The top of a machine's vertical ram rises to more than 7 m. Crane drivers must see it, so a band of signal colour is wanted on its front and rear faces, below the cap. The ram's own paint is grey and is sprayed long before.

What the part has to respect:

- The ram is a steel tube, 400 mm square, with 10 mm walls and corners of 20 mm radius.
- Between the cap's lower edge and a machined pad below, 402 mm of the face is free.
- A motor, 180 mm wide, stands centred before the front face, 25 mm away. It is already in place when the band goes on.
- The band should cover nearly the full width and at least 350 mm of height.
- It carries no load but the ram's own starts and stops, and must come off for repainting.
- 24 a year.

A separate plate can be painted in its own colour and screwed on last. It is 3 mm S235 sheet, laser-cut and powder-coated, with no bends. The same piece fits front and rear.

At 396 x 400 mm it fills the free height and stops 2 mm short of the tube's width on each side, so no edge sticks out past the ram.

The motor decides where the screws go. Four 6.6 mm holes for M6 screws sit 150 mm either side of the middle, 60 mm beyond the motor's flanks, where a key can reach them. They are also still on the flat of the tube, which ends at 180 mm. Vertically they are 320 mm apart. The sheet takes only 3 of the 25 mm behind the motor, so it slides in from above.

The model, in build123d:

```python
"""Cap skirt."""

from build123d import *

SIDES = (1, -1)


def both(*values):
    return [s * v for v in values for s in SIDES]


def grid(xs, ys):
    return [(x, y) for x in xs for y in ys]


CLEAR = {3: 3.4, 4: 4.5, 5: 5.5, 6: 6.6, 8: 9, 10: 11, 12: 13.5, 16: 17.5, 20: 22, 24: 26}  # ISO 273 medium
SHEET = 3
RAM_W = 400
CAP_SKIRT_H = 400
CAP_SKIRT_SCREWS = grid(both(150), both(160))


def holes(points, d):
    with Locations(*points):
        Circle(d / 2, mode=Mode.SUBTRACT)


w = RAM_W - 4
h = CAP_SKIRT_H
t = SHEET
points = CAP_SKIRT_SCREWS
d = CLEAR[6]

with BuildPart() as plate:
    with BuildSketch():
        Rectangle(w, h)
        if points:
            holes(points, d)
    extrude(amount=t / 2, both=True)

result = plate.part
```
